This cover closes the lower end of a gripper's air cylinder and is the piston's lower stop. It must come off for service. Heights are from the housing's base, which bolts flat to a robot.

- Housing: thread M46 × 0.75 from the base to height 2.8, a shoulder at 4, then a smooth mouth that narrows from 44.5 across at the shoulder to 43.8 at height 5 and stays 43.8 above.
- Air enters through a 2.4 mm hole centred at height 7.5 in the mouth's wall.
- Piston: its boss, 24 across at the end and 25.6 at height 7, comes down to 2.2. The rim round it stops at 8.2.
- Nothing may stand below the base.
- Load: 0.8 MPa from above, or the piston's 1,071 N on the stop, landing at 273 mm/s.
- 1,000 a year, in oily, damp surroundings.

The piston strikes this piece whenever it closes fully, and its underside is exposed to damp, so I use stainless 303, which also turns well. It is turned and threaded from bar, then faced in a second chucking.

The M46 thread pulls the cover against the shoulder at height 4. Its underside then stays 0.2 mm inside the base, clear of the robot's flange. A 43.7 mm spigot carries a 42 × 1 O-ring in a groove that ends at height 6.2, just below the air hole.

The dish is 26.5 mm across and leaves a floor 2 mm thick for the boss to land on. Spread over that floor, 1,071 N give about 65 MPa of bending, static. Round the dish the cover is 6.8 mm thick.

A hexagon would stand out below the base. Two blind 3 mm holes, 37 mm apart in the thick ring, take a pin spanner instead.

The part in build123d (millimetres):

```python
"""End cover."""

from math import radians, tan
from build123d import *

EDGE, FINE_EDGE = 0.3, 0.15
DRILL_POINT = 140
MOUTH_D = 43.8
COVER_GROOVE = (42.2, 4.8, 1.4)
COVER_M, COVER_Z, COVER_PLAY = 46, 0.2, 0.1
COVER_SEAT_Z = 4
COVER_TOP_Z = 7
COVER_EDGE = 0.45
COVER_DISH_D, COVER_FLOOR_Z = 26.5, 2.2
SPANNER_R, SPANNER_D, SPANNER_L = 18.5, 3, 2.5


def drill_cone(d):
    return d / 2 / tan(radians(DRILL_POINT / 2))


def turned(profile):
    """A solid of revolution about z, from (radius, height) corners."""
    with BuildPart() as part:
        with BuildSketch(Plane.XZ):
            Polygon(*profile, align=None)
        revolve(axis=Axis.Z)
    return part.part


def drilled(d, depth, edge=0):
    """What a drill takes out below z = 0."""
    mouth = [(d / 2 + edge, 0), (d / 2, -edge)] if edge else [(d / 2, 0)]
    return turned([(0, 0), *mouth, (d / 2, -depth), (0, -depth - drill_cone(d))])


def groove(face_d, floor_d, z, width):
    """The corners of a seal's groove, upward."""
    return [(face_d / 2, z), (floor_d / 2, z), (floor_d / 2, z + width), (face_d / 2, z + width)]


thread, spigot = COVER_M / 2, MOUTH_D - COVER_PLAY
with BuildPart() as cover:
    with BuildSketch(Plane.XZ):
        Polygon((0, COVER_Z), (thread - COVER_EDGE, COVER_Z), (thread, COVER_Z + COVER_EDGE),
                (thread, COVER_SEAT_Z - COVER_EDGE), (thread - COVER_EDGE, COVER_SEAT_Z), (spigot / 2, COVER_SEAT_Z),
                *groove(spigot, *COVER_GROOVE), (spigot / 2, COVER_TOP_Z - EDGE), (spigot / 2 - EDGE, COVER_TOP_Z),
                (COVER_DISH_D / 2, COVER_TOP_Z), (COVER_DISH_D / 2, COVER_FLOOR_Z), (0, COVER_FLOOR_Z), align=None)
    revolve(axis=Axis.Z)
    with Locations(*[Location((s * SPANNER_R, 0, COVER_Z), (180, 0, 0)) for s in (-1, 1)]):
        add(drilled(SPANNER_D, SPANNER_L, FINE_EDGE), mode=Mode.SUBTRACT)

result = cover.part
```
